- Covers the top rear of a mobile robot, above its control panel and hopper.
- Rests on two level bars, each 30 mm wide and 700 mm long. From the roof's middle they lie at y = −130 (rear) and y = +130 (front), centred on x = 0.
- M6 screws go down through the bars: x = ±290 in the rear one, x = ±335 in the front one.
- The bars' edges and ends should be covered.
- People lean on it: allow 100 N from one hand anywhere between the bars.
- Indoor use, dark and without glare, because cameras work nearby.
- One a year.

The bars already carry the roof along both long sides, so a flat sheet is enough and needs no folded edges. It is laser cut from 6061, 710 × 305 mm. That stands 5 mm past the bars' ends and 7.5 mm past their outer edges.

Between the bars 230 mm is free. If a strip as wide as that span carries the hand's 100 N, 3 mm of thickness gives 17 MPa and sags 0.7 mm. At the sheet's two open ends the load spreads to one side only, over about 90 mm: that gives 43 MPa and 1.8 mm, still far below the 240 MPa at which 6061-T6 yields.

Four 6.6 mm holes take the M6 screws, at ±290 mm in the rear and ±335 mm in front. The corners have a radius of 5 mm, since they are at the height of people's hands and faces. That rounds them only in plan, and the laser leaves the edges square and sharp enough to hurt a hand: they are chamfered by 0.5 mm all round, above and below, before anodising. Black anodising gives the dark surface, but alone it keeps the sheen of rolled sheet, which can glare: so the sheet is etched matt first, in the anodiser's own caustic bath.

CAD program (build123d, mm):

```python
"""Roof. Etched matt, then anodised black."""

from collections import defaultdict, namedtuple
from build123d import *

WIDTH = 700
LENGTH = 1050
BAR = 30
POST_X = WIDTH / 2 - BAR / 2
POST_Y = -LENGTH / 2 + BAR / 2
ROOF, ROOF_Y, ROOF_FRONT_Y, ROOF_REAR_SCREW_X = (710, 305, 3), -380, -250, 290
Z = Vector(0, 0, 1)
DOWN = (Align.CENTER, Align.CENTER, Align.MAX)
SIDES = (-1, 1)
CLEAR = {3: 3.4, 4: 4.5, 5: 5.5, 6: 6.6, 8: 9, 10: 10.5}
POINT = 0.3  # height of a drill's point over its diameter


def frame(origin, z=Z, x=None):
    return Plane(origin, x_dir=x, z_dir=z).location


Drilled = namedtuple("Drilled", "at out d depth through tap thread sink ream", defaults=(True, 0, 0, 0, 0))


def plain(spots, out, d, depth):
    return [Drilled(Vector(p), out, d, depth) for p in spots]


def cut_holes(holes):
    alike = defaultdict(list)
    for hole in holes:
        alike[hole._replace(at=None, out=None)].append(frame(hole.at, hole.out))
    for hole, mouths in alike.items():
        with Locations(*mouths):
            if hole.tap or hole.ream:
                Cylinder((hole.tap or hole.ream) / 2, hole.thread, align=DOWN, mode=Mode.SUBTRACT)
            if hole.depth > hole.thread:
                Cylinder(hole.d / 2, hole.depth, align=DOWN, mode=Mode.SUBTRACT)
            if hole.sink:
                with Locations((0, 0, 1)):  # the countersink's cone goes on to 1 mm above the face
                    Cone(0, hole.sink / 2 + 1, hole.sink / 2 + 1, align=DOWN, mode=Mode.SUBTRACT)
            if not hole.through:
                with Locations((0, 0, -hole.depth)):
                    Cone(0, hole.d / 2, POINT * hole.d, align=DOWN, mode=Mode.SUBTRACT)


def both(*values):
    return [side * v for v in values for side in SIDES]


def raised(spots, z):
    return [p + Z * z for p in spots]


ROOF_SPOTS = [Vector(x, POST_Y - ROOF_Y) for x in both(ROOF_REAR_SCREW_X)] + [Vector(x, ROOF_FRONT_Y - ROOF_Y) for x in both(POST_X)]
size = ROOF
holes = plain(raised(ROOF_SPOTS, ROOF[2]), Z, CLEAR[6], ROOF[2])
radius = 5
edge = 0.5  # chamfer all round, above and below: a laser-cut edge can hurt a hand

with BuildPart() as plate:
    with BuildSketch():
        RectangleRounded(size[0], size[1], radius)
    extrude(amount=size[2])
    rims = plate.edges().group_by(Axis.Z)
    chamfer(rims[0] + rims[-1], edge)
    cut_holes(holes)

result = plate.part
```
